We need the water tank of a drone, five a year: 3 L, level visible from outside, nothing reaching the lid at 20° of tilt, under 20 mL left after draining. Datum: the tank's centre in plan, at the height of the floor's underside round the outlet, z up.

- Lid: 245 x 205 mm, corners R30, underside at z = 165, M3 screws at (±68, ±96.5).
- Two cleats carry the rim at z = 163. Their inner faces are at y = ±90.5, down to z = 134.
- Two hangers, 52 mm wide, stand at the middle of the lid's ±y edges, with their inner faces at y = ±102.5.
- Baffles hang to z = 35. They reach x = ±101 and y = ±81 above z = 115, and ±89.5 and ±69.5 below z = 75.
- Outlet at (-56.5, 0): M24 thread, 30 mm flange inside, 36 mm nut below. Its crest stands 4 mm above the face that its gasket lies on.
- Two M8 inlet valves at x = ±45.5, z = 19, in the +y wall, with barbs reaching 15 mm out. Their hoses come down at y = 123 and bend on a 30 mm radius.

The tank must be clear, tight and light, so I thermoform it in one piece from smoked PETG, nominally 2 mm thick. A raised tool keeps the floor thick. The walls have 3° of draft and only widen upward. On a raised tool 1° would be too little, since PETG shrinks onto it; the trade asks for at least 3°. The shoulder is drawn in by 2.3 mm a side to make room for the steeper wall above it.

The +y wall is at 75 mm by the inlets and 86.7 mm at the shoulder. Low down, the hose has 123 - 75 - 30 = 18 mm left for the 15 mm barb; at 87 mm it would have 6. The upper wall fits inside the cleats: at z = 163 it is at 90.1 mm, and they are at 90.5. The same step runs all round. With 3 L in, the water stands at about z = 107, 58 mm below the lid; at 20° it rises some 47 mm more in a corner, to 154, still below the lid. The lid's float switch trips at z = 103, so I ask its designer to set it 4 mm higher, for the full 3 L.

A sump 39 mm wide and 4 mm deep takes the outlet, so its crest is level with the floor round it and the sump itself keeps under 5 mL. Its underside is faced flat for the nut. The rim is trimmed 0.5 mm inside the lid's edge. Vertical corners are R18 and the floor's edge is R7. The model has R18 on both faces of the vertical corners, so it shows up to 2.8 mm of wall there; the formed sheet is no thicker there than its nominal 2 mm. At the inlets the curve of the floor's edge ends below z = 11, so their nuts and washers lie flat; R11 would reach up to z = 14, behind them.

The floor falls 2° to the sump from all sides. Its underside is at z = 0 round the sump and 5 mm higher in the far corners. A level floor would keep too much water, since surface tension holds 1 to 2 mm there: over 220 cm² that is 22 to 44 mL, where under 20 is allowed. On the slope, water that stands 2 mm over the crest runs out to nothing within 2 / tan 2° = 57 mm. That pool holds about 14 mL, and the sump some 2 mL beside the outlet's flange: 16 mL in all, which leaves 4 mL for drops on the slope.

The model, in build123d:

```python
"""Tub."""

import functools
import math
from build123d import *

CLEAR_M3 = 3.4
TUB_H, TUB_WALL, TUB_NARROWER = 165, 2, 20
TUB_LOW, TUB_HIGH, TUB_KNEE, TUB_SHOULDER = 97.5, 106.7, 67, 98  # half widths and heights of the knee and the shoulder
TUB_DRAFT = 3  # degrees on the upright walls
FLOOR_FALL = 2  # degrees, to the sump from all sides
TUB_CORNER, TUB_FLOOR_R, RIM_FILLET = 18, 7, 2
RIM = (245, 205)
RIM_R = 30
TRIM = (RIM[0] - 1, RIM[1] - 1)  # the tub's own rim stays inside the lid's edge, clear of the hangers
LID_SCREWS = [(x, y) for x in (-68, 68) for y in (-96.5, 96.5)]
DRAIN_X = -56.5
SUMP_D, SUMP_DEPTH, SUMP_FACE = 39, 4, 3.5  # the outlet's flange lies in it, with the outlet's crest level with the floor; its underside is faced for the nut
DRAIN_HOLE = 24.5
PUMP_X = 45.5
PUMP_Z = 60
BARB_L = 11
DELIVERY_BEND, INLET_HOLE = 30, 8.2
LEAN = math.tan(math.radians(TUB_DRAFT))
INLET_Z = PUMP_Z - BARB_L - DELIVERY_BEND
INLET_Y = TUB_LOW - TUB_NARROWER - LEAN * (TUB_KNEE - INLET_Z)
DOWN = (Align.CENTER, Align.CENTER, Align.MAX)
CUT = Mode.SUBTRACT


def tub_side(plane, less, inset):
    """The tub's stepped outline, narrower by less a side, and drawn in by inset."""
    wall, step = math.radians(TUB_DRAFT), math.atan2(TUB_HIGH - TUB_LOW, TUB_SHOULDER - TUB_KNEE)
    shift = inset / math.cos((step - wall) / 2)  # the inset moves the knee and the shoulder alike, inward and up
    inward, rise = shift * math.cos((step + wall) / 2), shift * math.sin((step + wall) / 2)
    low, high, top = TUB_LOW - less - inward, TUB_HIGH - less - inward, TUB_H + 20
    knee, shoulder = TUB_KNEE + rise, TUB_SHOULDER + rise
    with BuildSketch(plane) as sketch:
        half = [(low - LEAN * (knee - inset), inset), (low, knee), (high, shoulder), (high + LEAN * (top - shoulder), top)]
        Polygon(*half, *[(-x, z) for x, z in reversed(half)], align=None)
        for z, radius in ((knee, 30), (shoulder, 55)):
            fillet([v for v in sketch.vertices() if abs(v.Y - z) < 0.01], radius)
    return sketch.sketch


@functools.cache
def tub_body(inset=0):
    with BuildPart() as part:
        extrude(tub_side(Plane.XZ, 0, inset), RIM[0], both=True)
        extrude(tub_side(Plane.YZ, TUB_NARROWER, inset), RIM[0], both=True, mode=Mode.INTERSECT)
        fillet([e for e in part.edges() if abs((e @ 0).Z - (e @ 1).Z) > 1], TUB_CORNER)  # the same inside and out, since a smaller one fails inside
        fall, flat, reach = math.tan(math.radians(FLOOR_FALL)), SUMP_D / 2 + 1, 200
        with BuildSketch(Plane.XZ):  # all that lies under the floor, which is a shallow cone round the sump
            with Locations((DRAIN_X, inset)):
                Polygon((0, -10), (reach, -10), (reach, (reach - flat) * fall), (0, -flat * fall), align=None)
        revolve(axis=Axis((DRAIN_X, 0, 0), (0, 0, 1)), mode=CUT)
        at_wall = lambda p: p.Z < 10 and max(abs(p.X), abs(p.Y) + TUB_NARROWER) > TUB_LOW - TUB_CORNER
        fillet([e for e in part.edges() if at_wall(e @ 0.5)], TUB_FLOOR_R - inset)
        split(bisect_by=Plane.XY.offset(TUB_H), keep=Keep.BOTTOM)
        with Locations((DRAIN_X, 0, inset)):
            rim = SUMP_D / 2 - 0.6 * inset
            Cone(rim - SUMP_DEPTH / 2, rim, SUMP_DEPTH, align=DOWN)
        fillet(part.edges().group_by(Axis.Z)[0], TUB_WALL + 0.5 - inset)
    return part.part


def tub_shell():
    """The tub as it is formed and trimmed."""
    with BuildPart() as part:
        add(tub_body())
        with BuildSketch(Plane.XY.offset(TUB_H)):
            RectangleRounded(*TRIM, RIM_R)
        extrude(amount=-TUB_WALL)
        fillet(part.faces().filter_by(Plane.XY).sort_by(Axis.Z)[-2].inner_wires()[0].edges(), RIM_FILLET)
        add(tub_body(TUB_WALL), mode=CUT)
        fillet(part.faces().filter_by(Plane.XY).sort_by(Axis.Z)[-1].inner_wires()[0].edges(), RIM_FILLET + TUB_WALL)
    return part.part


def inlet_frame(x):
    """On the outside of the far wall, with z square to it."""
    return Pos(x, INLET_Y, INLET_Z) * Rot(-90 - TUB_DRAFT, 0, 0)


with BuildPart() as part:
    add(tub_shell())
    split(bisect_by=Plane.XY.offset(-SUMP_FACE))
    with Locations((DRAIN_X, 0)):
        Hole(DRAIN_HOLE / 2, 2 * SUMP_DEPTH)
    with Locations(*[inlet_frame(x) for x in (-PUMP_X, PUMP_X)]):
        Hole(INLET_HOLE / 2, 2 * TUB_WALL)
    with Locations(*[(x, y, TUB_H) for x, y in LID_SCREWS]):
        Hole(CLEAR_M3 / 2, TUB_WALL + 0.5)

result = part.part
```
